A lid is needed for the rear chamber of a servo motor, where a fitter reaches the encoder and its plugs. It closes a 142 H8 bore whose mouth is opened at 20° over 2.5 mm, and it is held by four M4 threads, 12 mm deep, at 71.5 mm to each side and 30 mm above and below the axis. The chamber's outline is 162 mm over four 105 mm lands with R10 corner notches, and M12 mounting bolts must still be reached past it with a socket. Wires fill the middle of the chamber, so the lid must keep out of it for 60 mm around the axis. The joint has to hold IP65 after repeated opening, with nothing left standing out to catch on; 300 a year.

A flat gasket would depend on four screws pressing a wide face evenly. I seal on the bore instead: a 141.9 mm spigot, 10 mm long, carries an O-ring squeezed from 2 mm to 1.5 mm, whatever the screws do. The 0.1 mm of play lets the lid come off by hand, and it locates nothing that needs more. The spigot is hollow, bored to 130 mm, which keeps the wires' room free and leaves 4.5 mm of wall under the O-ring groove.

The plate is 6 mm of 6061-T6 and follows the body's outline, so the bolt notches stay open. Countersunk M4 heads lie just below the surface, with 3.6 mm of plate left under the cones. The spigot is turned first; then the outside is faced, profiled and countersunk on the mill.

The model, in build123d:

```python
"""Rear cover."""

from build123d import *

BREAK = 0.5
BODY_W, LAND_W, NOTCH_R, EDGE_R = 162, 105, 10, 0.8
GROOVE_DEPTH = 3
COVER_T = 6
REAR_REGISTER = 142
SPIGOT_PLAY, COVER_PLAY = 0.04, 0.1  # spigots that centre a bearing, and those that only close the body
SPIGOT_L, SPIGOT_BORE = 10, 130
GLAND_W = 2.7
GLAND_DEPTH = 1.5
GLAND_FROM = 4.5
COVER_SCREW_X = 71.5
COVER_SCREW_Y = 30
COVER_HOLE = 4.5
COVER_SINK = 9.2
COVER_SCREWS = [(i * COVER_SCREW_X, j * COVER_SCREW_Y) for i, j in ((1, 1), (-1, 1), (-1, -1), (1, -1))]


def rounded(corners, plane=Plane.XY):
    """A closed outline through corners (u, v) or (u, v, radius)."""
    with BuildSketch(plane) as outline:
        Polygon(*[c[:2] for c in corners], align=None)
        for radius in sorted({c[2] for c in corners if len(c) > 2}):
            spots = [Vector(c[:2]) for c in corners if c[2:] == (radius,)]
            fillet([v for v in outline.vertices() if any((Vector(v) - s).length < 1e-6 for s in spots)], radius)
    return outline.sketch


def half_section(corners):
    """The outline (radius, z) of a piece that is revolved about z."""
    return rounded(corners, Plane.XZ)


def profile(top=(), sides=(), bottom=()):
    """Corners of the body's section, anticlockwise; each land takes its grooves as (middle, width)."""
    out, land, floor = BODY_W / 2, LAND_W / 2, BODY_W / 2 - GROOVE_DEPTH
    corners = []
    for quarter, grooves in enumerate((sides, top, sides, bottom)):
        face = [(out, -land, EDGE_R)]
        for middle, width in grooves:
            a, b = middle - width / 2, middle + width / 2
            face += [(out, a, EDGE_R), (floor, a, EDGE_R), (floor, b, EDGE_R), (out, b, EDGE_R)]
        face += [(out, land, EDGE_R), (land, land, NOTCH_R)]
        for _ in range(quarter):
            face = [(-y, x, r) for x, y, r in face]
        corners += face
    return corners


PLATE_PROFILE = profile()


def spigot(register, foot, length, way, play=SPIGOT_PLAY):
    """Corners (radius, z) along a spigot with its O-ring groove and lead-in, from its foot to its end."""
    r, root = (register - play) / 2, register / 2 - GLAND_DEPTH
    steps = [(r, 0), (r, GLAND_FROM), (root, GLAND_FROM), (root, GLAND_FROM + GLAND_W), (r, GLAND_FROM + GLAND_W), (r, length - BREAK), (r - BREAK, length)]
    return [(radius, foot + way * along) for radius, along in steps]


def rims(part, diameter, *stations):
    """The round edges of that diameter at those heights."""
    return [e for e in part.edges().filter_by(GeomType.CIRCLE)
            if abs(2 * e.radius - diameter) < 1e-4 and any(abs(e.arc_center.Z - z) < 1e-4 for z in stations)]


with BuildPart() as cover:
    extrude(rounded(PLATE_PROFILE), COVER_T)
    chamfer(cover.edges().group_by(Axis.Z)[-1], BREAK)
    revolve(half_section([(SPIGOT_BORE / 2, 0), *spigot(REAR_REGISTER, 0, SPIGOT_L, -1, COVER_PLAY), (SPIGOT_BORE / 2, -SPIGOT_L)]), Axis.Z)
    chamfer(rims(cover, SPIGOT_BORE, -SPIGOT_L), BREAK)
    with Locations((0, 0, COVER_T)), Locations(*COVER_SCREWS):
        CounterSinkHole(COVER_HOLE / 2, COVER_SINK / 2, counter_sink_angle=90)

result = cover.part
```
